- Closes one side of a robot's elbow pivot and holds a taper roller bearing in place, with its preload. Datum: the fork's outer face.
- Fork: bore 55, and three M5 threads, 11 deep, on an 80 circle.
- Bearing: the outer ring's back lies 4 inside the datum. A shim of 48 x 54.8, nominally 0.5, goes on it and is peeled to set the preload.
- Turning inside: a washer of 36 diameter, and a screw head that stands 7 outside the datum.
- Thrust from the bearing: up to 1.5 kN outward.
- Grease is packed for life; weld spatter outside.
- Needed: 1,600 a year, two per robot.

All the surfaces are round, so the cap is turned from 6061 bar, drilled and painted; a casting would need the same turning. A spigot of 54.97 centres it in the bore and reaches 3.5 in, to press the shim against the outer ring. The shim then sets the preload, and the cap's own length isn't critical.

Inside, a 48 mm hollow runs to 12 beyond the datum. It leaves 6 round the washer and 5 over the screw head, and 6 mm of metal in the crown. The flange is 94 across and 8 thick, with three M5 cap screws sunk by 4. They carry 1.5 / 3 = 0.5 kN each from the bearing's thrust, a small part of their clamping force. The raised centre is tapered slightly and chamfered.

The model, in CadQuery:

```python
"""Elbow cap."""

import cadquery as cq

SLIP = 0.03
SHIM = 0.5
CLEARANCE = {3: 3.4, 4: 4.5, 5: 5.5, 6: 6.6, 8: 9, 10: 11, 12: 13.5, 16: 18}
COUNTERBORE = {3: 6.5, 4: 8, 5: 10, 6: 11, 8: 15, 10: 18}
ELBOW_BEARING = (30, 55, 17)
FORK_OUT = 89
LUG_Y, ELBOW_SPACER, ELBOW_CAP_PCD, ELBOW_CAP_T = 55, 13, 80, 8


def turned(*points):
    """Revolves (diameter, z) corners about Z; a third number chamfers that corner."""
    corner = [cq.Vector(p[0] / 2, p[1]) for p in points]
    profile = []
    for k, p in enumerate(points):
        if len(p) > 2:
            for n in (k - 1, (k + 1) % len(points)):
                e = corner[k] + (corner[n] - corner[k]).normalized() * p[2]
                profile.append((e.x, e.y))
        else:
            profile.append((corner[k].x, corner[k].y))
    return cq.Workplane("XZ").polyline(profile).close().revolve(360, (0, 0, 0), (0, 1, 0))


ELBOW_END = LUG_Y + ELBOW_SPACER + ELBOW_BEARING[2]


def make_elbow_cap():
    """Its spigot preloads the taper roller bearing through a shim; z = 0 is the fork's face."""
    end, pilot = ELBOW_END + SHIM - FORK_OUT, ELBOW_BEARING[1] - SLIP
    return (
        turned((0, 12), (48, 12), (48, end, 0.3), (pilot, end, 0.5), (pilot, 0), (94, 0, 0.5), (94, ELBOW_CAP_T, 1.5), (68, ELBOW_CAP_T), (64, 18, 2), (0, 18))
        .copyWorkplane(cq.Workplane("XY", origin=(0, 0, ELBOW_CAP_T)))
        .polarArray(ELBOW_CAP_PCD / 2, 90, 360, 3)
        .cboreHole(CLEARANCE[5], COUNTERBORE[5], 4)
    )


result = make_elbow_cap()
```
